Three M16 adjusting screws on each crankshaft welding machine are turned by hand: two shift the chucks sideways, and one moves a counterweight. Design the knob for them, 75 a year. It sits on a 12 mm journal that ends 22 mm beyond a steel lug, and its inner face also takes the screw's thrust on that lug, with 0.2 mm of play. An M8 bolt and washer close the journal's end. The lug is 70 wide, and the screw's axis lies 38 mm from the back of the rotating plate that carries it. There is 60 mm of room beyond the lug. Lifting a loaded slide takes about 6 N m, in flux dust and with gloves.

At 6 N m a small knob would be hard to turn. A disc of 76 mm needs about 160 N at its rim, and it ends level with the back of the rotating plate. A smooth rim would miss the need: at a friction of about 0.3, with gloves and flux dust, 160 N takes some 270 N of squeeze between thumb and fingers, which carry half of it each, and that is more than a hand can keep up. So the rim has six evenly spaced notches, 5 mm deep and 16 mm wide, milled with a 20 mm cutter, and the fingers push on their flanks. Halfway up a flank, at 35.5 mm radius, 6 N m is 169 N, or 85 N each for thumb and fingers. The flank stands at 46.5° to the rim there, and friction is worth another 17°, so the squeeze is 85 N x tan 26.5°, about 42 N, which a hand can keep up.

I turn the knob in one piece from S235 bar. A 30 mm hub, 12 mm long, bears on the lug and holds the disc away from it, so gloved fingertips can lap over the rim. The gap of 12 mm is too narrow for a whole finger, which is about 20 mm thick in a glove. The disc is 10 mm thick with bevelled edges. Overall length is 22 mm, which ends flush with the journal, so the washer lies on both.

The bore is reamed to 12. An M6 thread through the hub takes a grub screw, which carries the torque: 6 N m at 6 mm radius is 1 kN. The bolt and washer keep the knob from coming off.

CAD program (OpenSCAD, mm):

```openscad
// Screw knob.

$fn = 192;

JOURNAL_D = 12;
KNOB_D = 76;
KNOB_L = 22;
NOTCH_DEPTH = 5;
CUTTER_D = 20;  // the notches come out 16 wide at the rim
eps = 0.01;

// A place on a round face, looking outward.
module radial(r, angle, z) {
    rotate([0, 0, angle]) translate([r, 0, z]) rotate([0, 90, 0]) children();
}

module drilled(d, depth) {
    translate([0, 0, -depth]) cylinder(d = d, h = depth + eps);
}

// A half section of [diameter, z] corners, revolved about z.
module turned(points) {
    rotate_extrude() polygon([for (p = points) [p[0] / 2, p[1]]]);
}

difference() {
    turned([
        [JOURNAL_D, 0.5],
        [JOURNAL_D + 1, 0],
        [29, 0],
        [30, 0.5],
        [30, 12],
        [KNOB_D - 4, 12],
        [KNOB_D, 14],
        [KNOB_D, KNOB_L - 2],
        [KNOB_D - 4, KNOB_L],
        [JOURNAL_D, KNOB_L]
    ]);

    radial(15, 0, 6) drilled(6, 15);

    // notches for the fingers
    for (k = [0:5])
        rotate([0, 0, 60 * k])
            translate([KNOB_D / 2 - NOTCH_DEPTH + CUTTER_D / 2, 0, KNOB_L])
                drilled(CUTTER_D, KNOB_L);
}
```
